On a plastering machine the trowel's nose rises 287 mm while it tilts. This piece carries its left pivot, slides in the head and shapes the coat beyond the trowel's end.

Datum: pivot axis (x toward the wall, z up) and machine centre (y). The pivot pin is 16 mm and reaches y 351; the trowel ends at y 315, and its nose turns at radius 18. The head is a bent stainless channel with a rear wall at x -44, a side wall at y 397 and a 3 mm inside bend between them. A 10 mm square rail stands in it, x -27 to -17, y 387 to 397.

A 2 mm smoothing plate covers the front at x 16 and the underside at z -34. It is held by M5 screws from below at x -9, y 330 and 372, through 4 mm of sheet. Wet mortar pushes back with up to 325 N. No greasing. 300 a year.

It slides on stainless steel in wet mortar without grease, so I choose acetal, which hardly swells in water. A mould would not pay at 300 a year. The block is sawn from strip and milled.

It fills the channel from y 316 to 396.5, with 0.2 mm to the rear wall. A groove 10.4 wide and 10 deep runs over the rail, so the shoe can leave neither toward the wall nor away from it. The rebate at the channel's bend is 3.5 mm each way. If it were 2 mm, then with the shoe pushed back and to the side the rebate's two edges would meet the 3 mm bend 0.13 mm before the shoe met either wall, and would carry the load and wear. At 3.5 mm they lie 0.5 mm past the ends of the bend, and the flat faces seat first.

The pivot bore is 16.2 and stops 40 mm deep, so mortar cannot come through from outside. With 35 mm of pin in it, 325 N gives 0.6 MPa.

Above z 2 the front slopes back at 45 degrees to the top at z 18. This carries the mortar wedge on past the trowel's end. Two M5 threads, 18 deep, take the plate's screws.

The part in OpenSCAD (millimetres):

```openscad
// Left trowel shoe.

$fn = 96;
eps = 0.01;

M5_PITCH = 0.8;
M5_TAP_DRILL = 4.2;
SKIN_T = 2;
FRAME_T = 3;
HEAD_W = 800;
HEAD_STEP_X = 1165;
HEAD_HALF = HEAD_W / 2 - FRAME_T;
TROUGH_IN = 316;
PIVOT_X = 1212;
SLIDE_RAIL = 10;
SLIDE_RAIL_X = 1190;
TROWEL_R = 18;
PIVOT_PIN_L = 42;
PIVOT_BORE = 16.2;
SHOE_PLAY = 0.2;
SHOE_Z0 = -34;
SHOE_BEVEL_Z = 2;
KNIFE_SCREW_X = -9;
SHOE_SCREW_YS = [330, 372];

// A blind hole from z = 0 downward, with the drill's point.
module drilled(d, depth) {
    rotate_extrude()
        polygon([[0, eps], [0, -depth - 0.3 * d], [d / 2, -depth], [d / 2, eps]]);
}

// A blind tapped hole from z = 0 downward, drilled three pitches deeper than its thread.
module tapped(d, depth, drill, pitch) {
    r = drill / 2;
    floor_z = -depth - 3 * pitch;
    rotate_extrude()
        polygon([
            [0, eps], [0, floor_z - 0.6 * r], [r, floor_z],
            [r, -depth], [d / 2, -depth], [d / 2, eps]
        ]);
}

SHOE_X0 = HEAD_STEP_X + FRAME_T + SHOE_PLAY - PIVOT_X;
SHOE_X1 = TROWEL_R - SKIN_T;
SHOE_OUT = HEAD_HALF - 0.5;
SHOE_SECTION = [
    [SHOE_X0, SHOE_Z0],
    [SHOE_X1 - SKIN_T, SHOE_Z0],
    [SHOE_X1, SHOE_Z0 + SKIN_T],
    [SHOE_X1, SHOE_BEVEL_Z],
    [SHOE_X1 + SHOE_BEVEL_Z - TROWEL_R, TROWEL_R],
    [SHOE_X0, TROWEL_R]
];
// The rebate clears the channel's bend, whose inside radius is FRAME_T
SHOE_GROOVE_X = SLIDE_RAIL_X - PIVOT_X;
SHOE_GROOVE_W = SLIDE_RAIL + 2 * SHOE_PLAY;
SHOE_REBATE = FRAME_T + 0.5;
SHOE_BORE_L = PIVOT_PIN_L - 2;
SHOE_THREAD = 18;

difference() {
    translate([0, SHOE_OUT, 0])
        rotate([90, 0, 0])
            linear_extrude(SHOE_OUT - TROUGH_IN)
                polygon(SHOE_SECTION);

    // Rail groove and rebate
    linear_extrude(2 * (eps - SHOE_Z0), center = true) {
        translate([SHOE_GROOVE_X, SHOE_OUT])
            square([SHOE_GROOVE_W, 2 * SLIDE_RAIL], center = true);
        translate([SHOE_X0, SHOE_OUT])
            square(2 * SHOE_REBATE, center = true);
    }

    // Pivot bore
    translate([0, TROUGH_IN, 0])
        rotate([90, 0, 0])
            drilled(PIVOT_BORE, SHOE_BORE_L);

    // Knife screws
    for (y = SHOE_SCREW_YS)
        translate([KNIFE_SCREW_X, y, SHOE_Z0])
            rotate([180, 0, 0])
                tapped(5, SHOE_THREAD, M5_TAP_DRILL, M5_PITCH);
}
```
